This is the wheel body of a small robot car; one looks through it at the gearbox. Datum: middle of the tread; outboard positive; mm.

- Shaft: 5.4 round with flats 3.6 apart, from −23.6 to −15.7, with an M2 thread 5.2 deep in its end. The wheel must come off with one M2 × 6 screw driven from outside.
- The gearbox's boss, 10.4 across, ends at −23.9. Its face, with bolt heads, lies at −25.9.
- Tyre: soft and hollow. Its beads are 53.3 across inside, 2.2 wide, with outer faces at ±15.5. Each has 16 notches for keys about 1.4 wide. The tread's inside has a radius of 34.5, and alone it caves in at about 4 N.
- Load: 20 N on the tread, 80 N in a knock, 0.078 N m.
- 200,000 a year.

The rim has to be clear and cheap in numbers, so it is moulded in clear ABS.

The tread can't carry 20 N, so two ribs run round the barrel at ±6 mm. They reach a radius of 34.3 mm, 0.2 mm under the tread, and catch it as it sinks. They and the flanges are undercuts, so two slides form them.

The beads sit on a 54.4 mm seat, stretched 2%, between 58 mm flanges and low inner ribs. Two keys on each seat enter the notches and drive the tyre.

Five spokes, 2.2 mm thick, taper from 10.4 mm at the hub to 8 mm at the barrel, where bending is less. They lie near the outer face, so a stem 10.7 mm across runs back from the hub to the shaft. It stops 0.5 mm short of the boss.

The socket is 0.03 mm tight and 7.7 mm long. The screw bears on a 1.6 mm web at its end, which leaves 4.4 mm of thread in the shaft.

CAD program (CadQuery, mm):

```python
"""Rim."""

from math import asin, cos, degrees, radians, sin, tan
import cadquery as cq

DRAFT = 0.6
TAPER = tan(radians(DRAFT))
BOX_T = 18.8
HALF_T = BOX_T / 2
ROOT_R = 0.4  # inside corners of mouldings
AXLE_BOSS_H = 2.0
SHAFT_D = 5.4
SHAFT_FLATS = 3.6
FLATS_L = 7.9
FLATS_FROM = HALF_T + AXLE_BOSS_H + 0.3
SHAFT_END = FLATS_FROM + FLATS_L
SHAFT_FILLET = 0.2
WHEEL_AT = 35.3  # from the housing's seam
TYRE_R = 36.0
TYRE_WALL = 1.5
BEAD_W = 2.2
TYRE_STRETCH = 0.55
RIM_W, RIM_BORE_R, RIM_SEAT_R, FLANGE_R, FLANGE_T, FLANGE_EDGE_R = 33.6, 26.2, 27.2, 29.0, 1.3, 0.6
RIB_W, RIB_H = 1.0, 0.7  # keeps each bead against its flange
TREAD_RIB_ROW, TREAD_RIB_ROOT_W, TREAD_RIB_TIP_W = 6.0, 1.2, 1.0  # two ribs round the barrel carry the hollow tyre's tread
TREAD_RIB_PLAY = 0.2  # under the unloaded tread, so that the smallest tyre doesn't bulge over them
BEAD_KEYS = 2
BEAD_KEY_W = 1.4
BEAD_KEY_H = 1.1
SPOKES, SPOKE_BACK, SPOKE_FACE, SPOKE_ROOT_W, SPOKE_TIP_W, WEB_R = 5, 12.4, 14.6, 11.0, 8.0, 24.4
HUB_D, HUB_BACK, HUB_FACE, HUB_EDGE_R, HUB_WALL = 19.0, 10.5, 18.0, 1.2, 1.6
RING_D, RING_FACE, RECESS_D, RECESS_FLOOR = 12.6, 20.0, 9.4, 15.5
STEM_D, STEM_BORE_D = 10.7, 6.8
SOCKET_GRIP, SOCKET_WEB, SOCKET_HOLE = 0.03, 1.6, 2.2
STEM_END = FLATS_FROM + SHAFT_FILLET - WHEEL_AT
SOCKET_FLOOR = SHAFT_END - WHEEL_AT


def polar(radius, angle):
    return radius * cos(radians(angle)), radius * sin(radians(angle))


def turned(points, rounds=()):
    """A solid of revolution about z from (radius, z) corners; rounds: (index, radius) of those that are rounded."""
    section = cq.Sketch().polygon([*points, points[0]])
    for index, radius in rounds:
        corner = cq.selectors.NearestToPointSelector((*points[index], 0))
        section = section.reset().vertices(corner).fillet(radius)
    return cq.Workplane("XZ").placeSketch(section.reset()).revolve(360, (0, 0, 0), (0, 1, 0))


def flatted(d, flats, height):
    """A round bar with two flats, which face x."""
    return (
        cq.Workplane("XY")
        .circle(d / 2)
        .extrude(height)
        .intersect(cq.Workplane("XY").rect(flats, d + 1).extrude(height))
    )


def spoke_window(height):
    """The opening between two spokes, about +x."""
    root_r, half_pitch = HUB_D / 2 + 0.3, 180 / SPOKES
    root_angle = half_pitch - degrees(asin(SPOKE_ROOT_W / 2 / root_r)) + 2
    tip_angle = half_pitch - degrees(asin(SPOKE_TIP_W / 2 / WEB_R))
    return (
        cq.Workplane("XY")
        .moveTo(*polar(WEB_R, -tip_angle))
        .lineTo(*polar(root_r, -root_angle))
        .lineTo(*polar(root_r, root_angle))
        .lineTo(*polar(WEB_R, tip_angle))
        .threePointArc((WEB_R, 0), polar(WEB_R, -tip_angle))
        .close()
        .extrude(height)
        .edges("|Z")
        .fillet(0.6)
    )


def bead_key(height):
    """A key on the rim's seat, on +x."""
    foot, top = RIM_SEAT_R - TYRE_STRETCH - 0.15, RIM_SEAT_R + BEAD_KEY_H
    foot_y = (BEAD_KEY_W + 0.4) / 2
    top_y = foot_y - (top - foot) / tan(radians(84))
    return (
        cq.Workplane("XY")
        .polyline([(foot, -foot_y), (top, -top_y), (top, top_y), (foot, foot_y)])
        .close()
        .extrude(height)
        .edges("|Z")
        .edges(">X")
        .fillet(ROOT_R)
    )


def tread_rib():
    """A rib round the barrel on z = 0, up to the inside of the tread; its root and its tip are rounded."""
    root, tip = TREAD_RIB_ROOT_W / 2, TREAD_RIB_TIP_W / 2
    half = [(RIM_SEAT_R - 0.1, root + 2 * ROOT_R), (RIM_SEAT_R, root + 2 * ROOT_R), (RIM_SEAT_R, root), (TYRE_R - TYRE_WALL - TREAD_RIB_PLAY, tip)]
    return turned([*half, *[(r, -z) for r, z in half[::-1]]], rounds=[(corner, ROOT_R) for corner in (2, 3, 4, 5)])


def make_rim():
    edge, web_top = RIM_W / 2, HUB_FACE - HUB_WALL - 0.3
    flange, bead = edge - FLANGE_T, edge - FLANGE_T - BEAD_W - 0.1
    outside = [(FLANGE_R, edge), (FLANGE_R, flange + 0.05), (RIM_SEAT_R, flange), (RIM_SEAT_R, bead), (RIM_SEAT_R + RIB_H, bead - 0.1),
               (RIM_SEAT_R + RIB_H, bead - RIB_W + 0.1), (RIM_SEAT_R, bead - RIB_W)]
    waist_r = RIM_BORE_R - (edge + SPOKE_BACK) * TAPER
    stem_r, hub_r, ring_r, bore_r = STEM_D / 2, HUB_D / 2, RING_D / 2, STEM_BORE_D / 2
    screw_seat = SOCKET_FLOOR + SOCKET_WEB

    barrel = [(RIM_BORE_R, edge), *outside, *[(r, -z) for r, z in outside[::-1]], (RIM_BORE_R, -edge), (waist_r, SPOKE_BACK),
              (hub_r - 0.5, SPOKE_BACK), (hub_r - 0.5, SPOKE_FACE), (RIM_BORE_R - 0.2, SPOKE_FACE)]
    rim = turned(barrel, rounds=[(corner, FLANGE_EDGE_R) for corner in (0, 1, 14, 15, 16, 19)])

    rib = tread_rib()
    for z in (TREAD_RIB_ROW, -TREAD_RIB_ROW):
        rim = rim.union(rib.translate((0, 0, z)))

    key = bead_key(edge - FLANGE_T / 2 - bead + RIB_W / 2)
    for z in (bead - RIB_W / 2, -edge + FLANGE_T / 2):
        for i in range(BEAD_KEYS):
            rim = rim.union(key.rotate((0, 0, 0), (0, 0, 1), i * 360 / BEAD_KEYS).translate((0, 0, z)))

    hub = [(hub_r, HUB_BACK), (hub_r + 0.05, SPOKE_BACK), (hub_r - 0.05, HUB_FACE), (ring_r + 0.05, HUB_FACE), (ring_r, RING_FACE),
           (RECESS_D / 2 + 0.05, RING_FACE), (RECESS_D / 2, RECESS_FLOOR), (bore_r + (RECESS_FLOOR - screw_seat) * TAPER, RECESS_FLOOR),
           (bore_r, screw_seat), (SOCKET_HOLE / 2, screw_seat), (SOCKET_HOLE / 2, STEM_END), (stem_r, STEM_END),
           (stem_r + (web_top - STEM_END) * TAPER, web_top), (hub_r - HUB_WALL - 0.1, web_top), (hub_r - HUB_WALL, HUB_BACK)]
    rim = rim.union(
        turned(hub, rounds=((2, HUB_EDGE_R), (3, ROOT_R), (4, 0.6), (5, 0.5), (6, ROOT_R), (8, ROOT_R), (11, 0.5), (12, ROOT_R), (13, ROOT_R)))
    )

    window = spoke_window(SPOKE_FACE - SPOKE_BACK).translate((0, 0, SPOKE_BACK))
    for i in range(SPOKES):
        rim = rim.cut(window.rotate((0, 0, 0), (0, 0, 1), i * 360 / SPOKES))

    socket = flatted(SHAFT_D - SOCKET_GRIP, SHAFT_FLATS - SOCKET_GRIP, SOCKET_FLOOR - STEM_END)
    rim = rim.cut(socket.translate((0, 0, STEM_END)))
    mouth = rim.faces("<Z").val().innerWires()[0]
    return rim.newObject(mouth.Edges()).chamfer(0.4)


result = make_rim()
```
